A lift motor stands on each end of a drone's two booms. This is the lower half of the housing that carries it; 800 are needed a year.

Datum: boom axis y and z 0, motor axis at y 0; y points along the boom, z up.

- Boom: carbon tube 28 x 26, starting at y 54, bonded. A notch under its end, 3.1 wide and 8.1 long, sets the motor's angle. Leads come through the tube.
- Motor plate: 58 diameter, underside z 12.2, M3 threads at x ±21.5, y ±12, screwed from below.
- Speed controller: body 28 x 56 x 9, centred at y 14. Its 2 mm plate has two lugs, 8 wide, with 2.9 mm tapping screws 64 apart; they seat at z -10. Its fins need the rotor's wash.
- Upper half: bonded on, along the widest line.
- Loads: 64 N thrust, 1.5 N·m torque, knocks.
- Rain must drain.

At 800 a year a mould pays, and thrust beside a bonded tube wants a stiff plastic: PA6 with 30% glass, injection-moulded. Walls are 1.6 mm, thinning to 1.2 mm round the tube at the neck, and ribs and bosses have 0.7° of draft along the pull. The roots of ribs and bosses have a radius of 0.5 mm, about a third of the wall, because glass-filled nylon cracks from sharp corners when knocked. The blocks round the controller's lug pockets still meet the floor in sharp corners inside, which need the same radius before the mould is cut.

Four 8.6 mm bosses carry the motor plate. Each is bored from below to leave 2 mm under the screw head, so an M3 x 6 has 4 mm in the plate. Thrust is only 16 N a screw.

The tube lies in a 28.2 mm seat with cradle ribs at y 64 and 74, and a rib before its end stays open for the leads. A 3 mm key enters the notch and stops the tube about 0.4 mm short of that rib, so the motor's place and angle are set by parts and not by the person bonding. At the tube's end the thrust makes 64 x 54 = 3.5 N·m.

The controller fits from below through a 28.6 x 56.6 mm window, with its fins outside in the wash. Its lugs sit in shallow pockets, under bosses with 2.3 mm pilot holes. A 5 mm hole at y -30 drains the nose.

The model, in build123d:

```python
"""Lower pod shell. Its four bosses carry the motor plate; the controller is screwed into its floor from below, fins out. The boom comes from +y."""

import math
from bisect import bisect
from itertools import accumulate
from build123d import *

PART = 0.09  # half the epoxy line between two half shells
SLIP = 0.2  # play of a tube in its bonded seat
CLEAR = {2.2: 2.5, 2.9: 3.2, 3: 3.4, 4: 4.5, 5: 5.5}  # clearance hole of each screw
PILOT = {2.2: 1.7, 2.9: 2.3}  # hole for each tapping screw
ESC_SIZE = (28, 56, 9)
ESC_SCREWS = 64
ESC_LUG = 8
ESC_BOSS_D = 6.8
BOOM_TUBE = (28, 26)
BOOM_KEY = (3, 8)
POD = [(-40, 3, 4, 10, 7, 2, 2), (-35, 16, -4, 20, 8, 2, 2.2), (-22, 28, -13, 26, 8, 2.2, 2.8), (0, 34, -17, 28, 8, 2.3, 3.2),
       (22, 31, -17, 27, 6, 2.2, 3), (50, 21, -16, 20, 2, 2.1, 2.3), (80, 16, -15.5, 16, 0, 2, 2), (110, 15.3, -15.3, 15.3, 0, 2, 2)]
POD_PARTING = [(6, 8), (66, 0)]
POD_WALL = 1.6
POD_TUBE_END = 54
POD_SEAT_T = 2
POD_RIBS = (64, 74)
POD_RIB_Z = -1  # tips of the ribs
POD_BOSS_D, POD_COUNTERBORE, POD_DRAIN_Y, POD_ESC_AT = 8.6, 6, -30, (14, -10)  # the last: y and z of the seat of the controller's lugs
RIB_TIP, POD_RIB_TIP, DRAFT = 1, 1.2, 0.7  # of the mouldings
RIB_FILLET = 0.5  # at the roots of ribs and bosses
MOTOR_Z = 17
MOTOR_PLATE_T = 4.76
POD_SCREWS = (43, 24)
RIGHT, LEFT = 1, -1
SIDES = (LEFT, RIGHT)
FLIP = Rot(0, 180, 0)


def corners(size, at=(0, 0)):
    return [(at[0] + i * size[0] / 2, at[1] + j * size[1] / 2) for i in (-1, 1) for j in (-1, 1)]


def row_at(rows, y):
    """The row at y, on curves that pass through the given rows without overshoot and round the nose."""
    warp = lambda v: math.sqrt(max(v - rows[0][0] + 0.4, 0))
    us = [warp(r[0]) for r in rows]
    rates = [[(q - p) / (v - u) for p, q in zip(a, b)] for a, b, u, v in zip(rows, rows[1:], us, us[1:])]
    slopes = [rates[0], *([2 * p * q / (p + q) if p * q > 0 else 0 for p, q in zip(a, b)] for a, b in zip(rates, rates[1:])), rates[-1]]
    k = min(max(bisect(us, warp(y)) - 1, 0), len(rows) - 2)
    h = us[k + 1] - us[k]
    t = (warp(y) - us[k]) / h
    return (y, *((1 + 2 * t) * (1 - t) ** 2 * a + t * (1 - t) ** 2 * h * p + t * t * (3 - 2 * t) * b + t * t * (t - 1) * h * q
                 for a, b, p, q in list(zip(rows[k], rows[k + 1], slopes[k], slopes[k + 1]))[1:]))


def inner_row(rows, y, wall):
    """The row at y of the room that a wall of that thickness leaves."""
    near = [(row_at(rows, y + wall * math.sin(a)), wall * math.cos(a)) for a in (k * math.pi / 24 for k in range(-12, 13))]
    return (y, min(r[1] - d for r, d in near), max(r[2] + d for r, d in near), min(r[3] - d for r, d in near), *row_at(rows, y)[4:])


def flank(row, draft):
    """Close points on the right side of a section, from keel to crown."""
    y, half, keel, crown, mid, below, above = row
    points = []
    for k in range(401):
        t = math.pi * (k / 400 - 0.5)
        n, high = (above, crown - mid) if t > 0 else (below, keel - mid)
        x = half * math.cos(t) ** (2 / n) if 0 < k < 400 else 0
        points.append((x, y, mid + (high - math.copysign(draft * x, high)) * abs(math.sin(t)) ** (2 / n)))
    return points


def section(row, draft=0, past=None):
    """A closed section; with past, only its right half, carried on so far past the middle plane."""
    fine = flank(row, draft)
    run = [0, *accumulate(math.dist(a, b) + (row[3] - row[2]) / 1000 for a, b in zip(fine, fine[1:]))]
    spots = [(bisect(run, s := run[-1] * k / 16) - 1, s) for k in range(1, 16)]
    points = [Vector(fine[0]), *(Vector(fine[i]) + (Vector(fine[i + 1]) - fine[i]) * ((s - run[i]) / (run[i + 1] - run[i])) for i, s in spots), Vector(fine[-1])]
    ways = [Vector(way, 0, draft) * min((a - b).length, 1.5 * b.X) for way, a, b in ((1, *points[:2]), (-1, *points[:-3:-1]))]
    side = Edge.make_spline(points, ways, parameters=list(range(17)), scale=False)
    if past is None:
        return Wire([side, side.mirror(Plane.YZ)])
    return Wire([side, *Wire.make_polygon([points[-1], points[-1] - (past, 0, 0), points[0] - (past, 0, 0), points[0]], close=False).edges()])


def body(rows, wall=0, span=None, count=24, draft=0, past=None):
    """A smooth solid through the rows, or the room inside its wall; the sections gather at both ends."""
    y0, y1 = span or (rows[0][0] + wall, rows[-1][0])
    return Solid.make_loft([section(inner_row(rows, y0 + (y1 - y0) * math.sin(k * math.pi / 2 / count) ** 2, wall), draft, past) for k in range(count + 1)])


HIGH = (Align.CENTER, Align.CENTER, Align.MAX)
ESC_SPOTS = [(0, end * ESC_SCREWS / 2) for end in SIDES]
POD_SPOTS, POD_SEAT, POD_ESC = corners(POD_SCREWS), MOTOR_Z - MOTOR_PLATE_T, Pos(0, *POD_ESC_AT) * FLIP
TUBE_SEAT_R, TUBE_STOP_R, DRAFT_SLOPE = (BOOM_TUBE[0] + SLIP) / 2, BOOM_TUBE[1] / 2 - 1, math.tan(math.radians(DRAFT))


def beyond(parting, way):
    """The room of the upper (way 1) or lower (way -1) half shell, from its side of the epoxy line."""
    line = [(y, z + way * PART) for y, z in [(-300, parting[0][1]), *parting, (300, parting[-1][1])]]
    with BuildPart() as room:
        with BuildSketch(Plane.YZ):
            Polygon(*line, (300, way * 100), (-300, way * 100), align=None)
        extrude(amount=80, both=True)
    return room.part


def ribs(ys, tip, way, thickness=RIB_TIP):
    """Drafted ribs across x that end at z = tip and thicken upward (way 1) or downward (way -1)."""
    with BuildPart() as row:
        with BuildSketch(Plane.XY.offset(tip)):
            with Locations(*[(0, y) for y in ys]):
                Rectangle(80, thickness)
        extrude(amount=way * 45, taper=-DRAFT)
    return row.part


def pin(d, length):
    """A drafted boss or core that ends at z = 0 and thickens downward."""
    return Pos(0, 0, -length) * Solid.make_cone(d / 2 + length * DRAFT_SLOPE, d / 2, length)


def along_boom(radius, y0, y1):
    return Solid.make_cylinder(radius, y1 - y0, Plane((0, y0, 0), (1, 0, 0), (0, 1, 0)))


def pod_room():
    return body(POD, POD_WALL, (POD[0][0] + POD_WALL + 0.2, POD[-1][0] - 14), 18)


def pod_seat():
    return along_boom(TUBE_SEAT_R, POD_TUBE_END - 0.1, POD[-1][0] + 5)


def lug_pockets(more=0, deeper=0, draft=DRAFT):
    """The recesses in a pod's floor for the controller's two lugs, or with more the blocks round them."""
    with BuildPart() as pockets:
        with BuildSketch(Plane(POD_ESC).offset(-deeper)):
            with Locations(*[(0, end * (ESC_SIZE[1] + ESC_LUG) / 2) for end in SIDES]):
                RectangleRounded(ESC_LUG + 0.6 + 2 * more, ESC_LUG + 1 + 2 * more, 1 + more)
        extrude(amount=12, taper=-draft)
    return pockets.part


def controller_window():
    with BuildPart() as window:
        with BuildSketch(Plane(POD_ESC)):
            RectangleRounded(ESC_SIZE[0] + 0.6, ESC_SIZE[1] + 0.6, 2)
        extrude(amount=10, both=True)
    return window.part


key_w, key_length = BOOM_KEY
with BuildPart() as bosses:
    with Locations(*[(x, y, POD_SEAT) for x, y in POD_SPOTS]):
        add(pin(POD_BOSS_D, 35))
with BuildPart() as lug_blocks:  # with the bosses for the controller's screws
    add(lug_pockets(POD_WALL, POD_WALL))
    with Locations(*[POD_ESC * Pos(x, y, -ESC_SIZE[2]) * FLIP for x, y in ESC_SPOTS]):
        add(pin(ESC_BOSS_D, ESC_SIZE[2]))
    fillet([e for e in lug_blocks.edges() if e.length > 3 * ESC_BOSS_D and e.center().Z < POD_RIB_Z - 1], RIB_FILLET)
with BuildPart() as upper_room:  # over the ribs' tips
    add(pod_room())
    split(bisect_by=Plane.XY.offset(POD_RIB_Z))
    add(bosses.part, mode=Mode.SUBTRACT)
with BuildPart() as pockets:  # between the ribs, up to their tips
    add(pod_room())
    split(bisect_by=Plane.XY.offset(POD_RIB_Z), keep=Keep.BOTTOM)
    add([ribs([POD_TUBE_END - POD_RIB_TIP, *POD_RIBS], POD_RIB_Z, -1, POD_RIB_TIP), bosses.part], mode=Mode.SUBTRACT)
    curves = pockets.edges().filter_by(GeomType.LINE, reverse=True)  # the roots, and the room's own edges at tips, keel and rear end
    fillet([e for e in curves if e.center().Z < POD_RIB_Z - 1 and abs(e.center().X) > 1 and e.center().Y < POD_RIBS[-1] + 2], RIB_FILLET)
    add(lug_blocks.part, mode=Mode.SUBTRACT)
with BuildPart() as shell:
    add(body(POD))
    add([upper_room.part, pockets.part], mode=Mode.SUBTRACT)
    add([pod_seat(), along_boom(TUBE_STOP_R, POD_TUBE_END - 2, POD_TUBE_END + 3), controller_window(), lug_pockets()], mode=Mode.SUBTRACT)
    add(beyond(POD_PARTING, -1) + [Pos(x, y, POD_SEAT + 1) * pin(POD_BOSS_D + 1, 12) for x, y in POD_SPOTS], mode=Mode.INTERSECT)
    with Locations((0, POD_TUBE_END - POD_RIB_TIP, -TUBE_STOP_R - 0.1)):
        Box(key_w, key_length + POD_RIB_TIP, 2.8, align=(Align.CENTER, Align.MIN, Align.MAX))
    with Locations(*[(x, y, POD_SEAT - POD_SEAT_T) for x, y in POD_SPOTS]):
        add(pin(POD_COUNTERBORE, 35), mode=Mode.SUBTRACT)
        Cylinder(CLEAR[3] / 2, 10, mode=Mode.SUBTRACT)
    with Locations(*[POD_ESC * Pos(*spot) for spot in ESC_SPOTS]):
        Cylinder(PILOT[2.9] / 2, ESC_SIZE[2], align=HIGH, mode=Mode.SUBTRACT)
    with Locations((0, POD_DRAIN_Y, 2)):
        add(pin(5, 20), mode=Mode.SUBTRACT)

result = shell.part
```
